Design the turning member of a three-way vacuum valve. Ports lie at front, left and rear; the right side is closed. Four PTFE seats on these axes touch it on a 68 mm sphere, on lands from 42 to 43.6 mm diameter.

In the first position front and rear are joined and left is shut. A quarter turn anticlockwise, seen from above, joins left and rear and shuts front. The ports are 38 mm; use that bore.

A stem drives it from above with a tongue 9.7 mm wide and 27 mm long, lying left-right in the first position. The tongue's foot is 28 mm above the ball's centre. The ball must be free to settle on its seats, and it slides onto the tongue sideways. Break-away torque is about 25 N m.

The space around the ball must pump down through its passage. Wetted by solvent vapour and mild acid, up to 150 °C; 2,000 a year.

One position is straight and the other a corner, so the passage is a T: a 38 mm bore right through and a branch of the same size. Two of its mouths serve the open ports, and the third faces the closed side.

316 resists the gas. Investment casting saves boring most of the passage from solid; the ball is then turned, bored, slotted, ground and polished for the seats. The mouths are rounded by 1 mm, ending at 41.2 mm diameter, inside the seat lands.

The slot is 10 mm wide for the 9.7 mm tongue, which lets the ball float at the cost of about 1.4° of lost motion. It is open at both ends for sliding on. Its floor is at 27, 1 mm below the tongue and 8 mm above the bore.

A 4 mm hole, 16 mm off the axis, runs from the slot into the passage. It stays clear of the tongue and vents the space outside.

CAD program (build123d, mm):

```python
"""Ball, drawn about its centre and half a turn from its first position: there the branch, here on the left (-X), faces the closed right side."""

from build123d import *

BALL_D, PORT_D, PORT_EDGE = 68, 38, 1  # rounded mouths spare the seats
SLOT_W, SLOT_FLOOR, VENT_D, VENT_AT = 10, 27, 4, -16  # the vent, beside the tongue, lets the body's cavity pump down
PLAY = 0.1
UP = (Align.CENTER, Align.CENTER, Align.MIN)
FRONT = (0, -1, 0)
MIDDLE = (-1, 0, 0)
REAR = (0, 1, 0)
PORTS = [FRONT, MIDDLE, REAR]


def port_plane(way, at=0):
    return Plane((0, 0, 0), x_dir=(-way[1], way[0], 0), z_dir=way).offset(at)


with BuildPart() as ball:
    Sphere(BALL_D / 2)
    with Locations(*map(port_plane, PORTS)):
        Cylinder(PORT_D / 2, BALL_D, align=UP, mode=Mode.SUBTRACT)
    fillet([e for e in ball.edges().filter_by(GeomType.CIRCLE) if abs(e.radius - PORT_D / 2) < PLAY], PORT_EDGE)
    with Locations((0, 0, SLOT_FLOOR)):
        Box(BALL_D, SLOT_W, BALL_D, align=UP, mode=Mode.SUBTRACT)
    with Locations((VENT_AT, 0)):
        Cylinder(VENT_D / 2, BALL_D, align=UP, mode=Mode.SUBTRACT)

result = ball.part
```
